A height gauge's lock lever swings on a horizontal axis above the slider, and when it is released something must stop its arm, or the screw it turns would back out. The aluminium slider has an M3 hole for it, threaded 6 mm deep; measured from the flat seat round that hole, the lever's axis passes 8.5 mm higher and 7.6 mm to one side, and the arm has to come to rest on the stop at 6.8 mm height. A cover with a 5 mm hole surrounds it up to about 2.5 mm above the seat and can be drawn off only when the stop has been taken out from above. A hand may force the lever back with 0.3 N m, which puts about 70 N on the stop; 3,000 are needed a year, for an oily workshop.

The arm rests on the top edge of the pin, so the head is 6.8 mm high and takes most of the force along its length. It is 4.5 mm across, which passes the cover's 5 mm hole with 0.25 mm all round and gives a shoulder wider than the M3 thread. That shoulder, drawn down on the seat, steadies the pin against the sideways part of the push.

Below it the shank is 6 mm long. The first 1.5 mm is relieved to 2.3 mm, so that no unfinished thread keeps the shoulder off its seat, and 4.5 mm of thread remain, one and a half diameters in aluminium.

A slot 1 mm wide and 1 mm deep across the top lets a screwdriver take the pin out before the cover is removed. Stainless 303 turns freely and needs no coating on a part that stands in the open; the slot is milled.

CAD program (build123d, mm):

```python
"""Stop pin."""

from build123d import *

EDGE = 0.2
STOP_PIN = [(3, 6), (4.5, 6.8)]
STOP_SLOT = 1
STOP_NECK = (2.3, 1.5)  # thread relief
UP, DOWN = (Align.CENTER, Align.CENTER, Align.MIN), (Align.CENTER, Align.CENTER, Align.MAX)
CUT = Mode.SUBTRACT


def length(steps):
    return sum(l for _, l in steps)


def flank(steps, start=0, edge=EDGE):
    """The (radius, z) corners of a stepped round piece, its outer edges chamfered."""
    radii, z, points = [0, *(d / 2 for d, _ in steps), 0], start, []
    for before, r, after, (_, l) in zip(radii, radii[1:], radii[2:], steps):
        points += [(r - edge, z), (r, z + edge)] if r - before > edge else [(r, z)]
        z += l
        points += [(r, z - edge), (r - edge, z)] if r - after > edge else [(r, z)]
    return points


def section(points, plane=Plane.XZ):
    with BuildSketch(plane) as sketch:
        with BuildLine():
            Polyline(points, close=True)
        make_face()
    return sketch.sketch


def stepped(steps, start=0, edge=EDGE):
    return section([(0, start), *flank(steps, start, edge), (0, start + length(steps))])


def ring(outer, bore, height):
    with BuildPart() as part:
        Cylinder(outer / 2, height, align=UP)
        Hole(bore / 2)
    return part.part


with BuildPart() as part:
    revolve(stepped(STOP_PIN, -STOP_PIN[0][1]), Axis.Z)
    with Locations((0, 0, -STOP_NECK[1])):
        add(ring(4, *STOP_NECK), mode=CUT)
    with Locations((0, 0, STOP_PIN[1][1])):
        Box(6, STOP_SLOT, STOP_SLOT, align=DOWN, mode=CUT)

result = part.part
```
